The control pod stands on the front of a bench instrument and holds its display, lamps and stop button. Positions are (x, y) in mm from its middle. It sits on a flat cover that ends 54 mm to the right and has a 48 x 176 mm cable window with its middle at (0,7). M4 screws come through the cover at (±36,-96) and (30,98). The display's board is 98 x 60 mm at (0,36.5), with screws at (±46.5,9) and (±46.5,64); its glass, 75.4 x 23.4 mm, stands 12 mm before the board. A lamp board of 46 x 38 mm at (-15,89) has screws at (-16,77) and (-16,101), and 5 mm light pipes at x -29.5, y 75, 88 and 101. A round dish at (0,-56.5), 75 mm wide and 15 deep with a 78 x 2 mm rim, takes 15 N pushes on the button. Indoors; 150 a year.

Milled from a slab of ABS V0: a deep box with many seats would need a costly mould, and 150 a year does not pay for one.

- **Outside:** 106 x 232 x 22 mm. The display's board needs a 100 mm pocket; with 3 mm walls that makes 106 mm, which ends 1 mm inside the cover's flat.
- **Depth:** both boards screw to pads 9 mm from the back. The glass then ends at 9 + 12 = 21 mm, 1 mm below the face and safe from knocks. Behind the 4 mm face the pocket is 18 mm deep.
- **Dish:** its rim lies flush in a recess 78.2 mm wide and 2 mm deep. The 2 mm lip left under it is enough: 15 N / (3.14 x 78.2 x 2 mm²) = 0.03 MPa.
- **Fixing:** three 10 mm pillars have 5 mm holes for threaded inserts, so no screw shows in front.
- **Inside corners** are round, 3.2 mm at the display's pads, so that a 6 mm cutter can reach them. Those of the display's window are 2.2 mm and take a 4 mm cutter, which has only the 4 mm face to go through.

CAD program (FreeCAD, mm):

```python
"""Pod."""

import FreeCAD as App
import Part
from FreeCAD import Vector

WALL = 4
POD = (106, 232, 22)
POD_R = 20
POD_EDGE = 3
LAMPS = [(-29.5, 101 - 13 * k) for k in range(3)]
LCD_VIEW = (76, 24)
LCD_Y = 36.5
DISH_D = 78
DISH_Y = -56.5
POD_WALL = 3
POD_LEDGE = 9
POD_SCREWS = [(-36, -96), (36, -96), (30, 98)]
LCD_SCREWS = [(i * 46.5, LCD_Y + j * 27.5) for i in (-1, 1) for j in (-1, 1)]
LAMP_SCREWS = [(-16, 101), (-16, 77)]


def uprights(shape):
    """The edges that run from one height to another."""
    return [e for e in shape.Edges
            if len(e.Vertexes) == 2 and abs(e.Vertexes[0].Z - e.Vertexes[1].Z) > 0.01]


def block(size, z, at=(0, 0)):
    """A box between two heights, centred on a point."""
    corner = Vector(at[0] - size[0] / 2, at[1] - size[1] / 2, z[0])
    return Part.makeBox(size[0], size[1], z[1] - z[0], corner)


def slab(size, radius, z, at=(0, 0)):
    """A rounded rectangle between two heights."""
    box = block(size, z, at)
    return box.makeFillet(radius, uprights(box))


def pegs(points, d, z):
    """Upright cylinders between two heights."""
    return [Part.makeCylinder(d / 2, z[1] - z[0], Vector(x, y, z[0])) for x, y in points]


w, h, top = POD
ceiling = top - WALL
inside = (w - 2 * POD_WALL, h - 2 * POD_WALL)

p = slab((w, h), POD_R, (0, top))
p = p.makeFillet(POD_EDGE, [e for e in p.Edges if e.CenterOfMass.z > top - 0.01])
p = p.cut(slab(inside, POD_R - POD_WALL, (0, POD_LEDGE)))

room = slab(inside, POD_R - POD_WALL, (POD_LEDGE, ceiling))
room = room.cut([block((8, 8), (POD_LEDGE, ceiling), at) for at in LCD_SCREWS])
room = room.makeFillet(3.2, [e for e in uprights(room) if 0 < e.CenterOfMass.y < 2 * LCD_Y])
room = room.cut(pegs(LAMP_SCREWS, 8, (POD_LEDGE, ceiling)))
p = p.cut(room).removeSplitter()

p = p.fuse(pegs(POD_SCREWS, 10, (0, ceiling))).removeSplitter()
p = p.cut(pegs(POD_SCREWS, 5, (0, 10)))
p = p.cut(pegs(LCD_SCREWS + LAMP_SCREWS, 2.3, (POD_LEDGE, POD_LEDGE + 9)))
p = p.cut(slab(LCD_VIEW, 2.2, (ceiling, top), (0, LCD_Y)))
p = p.cut(pegs(LAMPS, 5.1, (ceiling, top)))
p = p.cut(pegs([(0, DISH_Y)], DISH_D - 2.8, (ceiling, top)))
p = p.cut(pegs([(0, DISH_Y)], DISH_D + 0.2, (top - 2, top)))

result = p.removeSplitter()
Part.show(result)
```
